- Job: lower side member of a 20-foot machinery container; it joins the corner fittings and carries floor joists and side wall.
- Datum: ground, and the outer face of the side wall.
- Corner fittings leave 5,702 mm between them; they are 118 mm high.
- Joists, 140 mm deep, butt against the rail 40 mm in from the datum face. Their tops are at 168 mm.
- The floor surface is at 172 mm. A corrugated wall sheet stands at that level, from 2 to 40 mm in.
- The wall's top rail runs about 2.7 m above; wall and both rails are welded together.
- Load: half of a 15 t container, 74 kN, spread along the length when it is lifted by its corners.
- Keep at least 10 mm off the ground.
- Outdoors, wet.
- 240 a year.

Joists need a flat face to weld to, and the wall needs a ledge. A channel open to the outside gives both: a 155 mm web inside and a 52 mm top flange for the corrugated sheet. It is laser-cut from 5 mm S235 and folded, 5,702 mm long.

The bend sets the width of the ledge. It has an outside radius of 11.25 mm, so a 40 mm flange is flat only to 29 mm in; the sheet's troughs, 38 to 40 mm in, hang 5 to 11 mm above its steel and can't be properly welded or sealed. At 52 mm the ledge is flat to 40.75 mm, and the troughs stand on it. This puts the web 52 mm in, 12 mm further than the brief has the joists end, so the designer of joists and floor is asked to make both 12 mm shorter at each end.

Alone, the rail would fail. The bending moment is 74 x 5.7 / 8 = 53 kN m, and its section modulus of about 51 cm3 would see over 1,000 MPa. Welded to the wall it works as the lower chord of a girder 2.7 m deep: 53 / 2.7 = 19.6 kN on 1,207 mm2, or 16 MPa. Door openings in the wall add local bending, so a lifting test has to confirm it. The lower flange ends 17 mm above the ground. The web also has one 22 mm hole.

CAD program (build123d, mm):

```python
"""Bottom rail."""

import math
from build123d import *

LENGTH = 6058
CORNER_Y = 178
RAIL_Z = 17
FLOOR = 172
RAIL_FLANGE, RAIL_T = 52, 5  # flat to 40.75, under the whole of the wall sheet
RAIL_LENGTH = LENGTH - 2 * CORNER_Y
DRAIN_Y, DRAIN_Z = 2460, 120
BEND = 1.25  # inside radius of a fold, in sheet thicknesses
CUT = Mode.SUBTRACT


def outline(*points):
    """A face through corners (u, v) or (u, v, radius)."""
    corners = [Vector(p[0], p[1]) for p in points]
    ends, edges = [], []
    for k, (point, here) in enumerate(zip(points, corners)):
        radius = point[2] if len(point) > 2 else 0
        if not radius:
            ends.append((here, here, None))
            continue
        back, on = (corners[k - 1] - here).normalized(), (corners[(k + 1) % len(corners)] - here).normalized()
        half = math.acos(back.dot(on)) / 2
        start, end = (here + way * (radius / math.tan(half)) for way in (back, on))
        crown = here + (back + on).normalized() * (radius / math.sin(half) - radius)
        ends.append((start, end, Edge.make_three_point_arc(start, crown, end)))
    for (_, end, arc), (start, _, _) in zip(ends, ends[1:] + ends[:1]):
        edges += [arc] if arc else []
        edges += [Edge.make_line(end, start)] if (start - end).length > 1e-6 else []
    return Face(Wire(edges))


def disc(d, u=0, v=0):
    return Face(Wire.make_circle(d / 2, Plane((u, v, 0))))


def folded(points, t):
    """The section of a sheet that lies to the left of the line through points; a third number is a bend's inside radius."""
    line = [Vector(p[0], p[1]) for p in points]
    ways = [(b - a).normalized() for a, b in zip(line, line[1:])]
    near, far = [], []
    for point, here, a, b in zip(points, line, ways[:1] + ways, ways + ways[-1:]):
        across = here + Vector(-a.Y - b.Y, a.X + b.X) * (t / (1 + a.dot(b)))
        turn, inside = a.cross(b).Z, point[2] if len(point) > 2 else BEND * t
        bent = abs(turn) > 1e-6
        near.append((here.X, here.Y, bent * (inside + t * (turn > 0))))
        far.append((across.X, across.Y, bent * (inside + t * (turn < 0))))
    return outline(*near, *far[::-1])


VIEWS = {"X": (Plane.YZ, Vector(1, 0, 0)), "Y": (Plane.XZ, Vector(0, 1, 0)), "Z": (Plane.XY, Vector(0, 0, 1))}


def pads(axis, starts, length, sketch, mode=Mode.ADD):
    """Extrudes one sketch or several along an axis, from each of the starts. A sketch is in (y, z) for X, (x, z) for Y and (x, y) for Z."""
    plane, way = VIEWS[axis]
    faces = [Pos(way * start) * (plane * face) for start in starts for face in (sketch if isinstance(sketch, list) else [sketch])]
    extrude(faces, amount=abs(length), dir=way * math.copysign(1, length), mode=mode)


def pad(axis, start, end, sketch, mode=Mode.ADD):
    pads(axis, [start], end - start, sketch, mode)


def drill(axis, start, end, d, places):
    pad(axis, start, end, [disc(d, u, v) for u, v in places], CUT)


with BuildPart() as rail:
    pad("X", -RAIL_LENGTH / 2, RAIL_LENGTH / 2, folded([(0, RAIL_Z), (RAIL_FLANGE, RAIL_Z), (RAIL_FLANGE, FLOOR), (0, FLOOR)], RAIL_T))
    drill("Y", 0, RAIL_FLANGE, 22, [(DRAIN_Y - LENGTH / 2, DRAIN_Z)])

result = rail.part
```
